- Petrol is filled through this part into a mower's flat steel tank.
- Below: the tank's roof, 1.52 mm sheet steel. The joint must be permanent and petrol-tight; the hole can be cut to suit.
- Above: a bought sealed cap with an M42 × 2 internal thread, 16 mm deep, 74 mm across. It seals on the neck's rim.
- Beside it, a box lid lies 35 mm above the tank's roof. The rim must stand higher than that lid.
- A pump nozzle of 21 mm must enter, with room for air to leave.
- The tank is painted after joining. It leans by up to 45 degrees in use.
- 400 a year.

The cap fixes the thread, and the box lid fixes the height. At 42 mm long, the neck puts its rim 7 mm above the lid.

Only the top 18 mm is threaded, 2 mm more than the cap's depth, so the cap always reaches the rim and seals there. Below that the outside drops to 39 mm, under the thread's root. The threading tool runs out into it, and the welder gets 24 mm of plain tube above the roof.

The 34 mm bore leaves 6.5 mm of air round a 21 mm nozzle. The plain wall is 2.5 mm, thick enough to weld to 1.52 mm sheet without distorting the thread.

S235 welds readily to the tank. The neck is turned, threaded and parted from tube, so hardly any bore has to be cut away. The thread is masked when the tank is coated.

The model, in FreeCAD:

```python
"""Filler neck. M42 x 2 for the cap."""

import FreeCAD as App
import Part
from FreeCAD import Vector

NECK_D = 42
NECK_BORE = 34
NECK_L = 42
NECK_THREAD = 18
NECK_RELIEF = 1.5


def turn(profile):
    """Revolves (radius, height) corners about the Z axis."""
    points = [Vector(radius, 0, height) for radius, height in profile]
    face = Part.Face(Part.makePolygon(points + points[:1]))
    return face.revolve(Vector(0, 0, 0), Vector(0, 0, 1), 360)


r, relief = NECK_D / 2, NECK_L - NECK_THREAD
result = turn([
    (NECK_BORE / 2, 0),
    (r - NECK_RELIEF, 0),
    (r - NECK_RELIEF, relief),
    (r, relief),
    (r, NECK_L - NECK_RELIEF),
    (r - NECK_RELIEF, NECK_L),
    (NECK_BORE / 2, NECK_L),
])
Part.show(result)
```
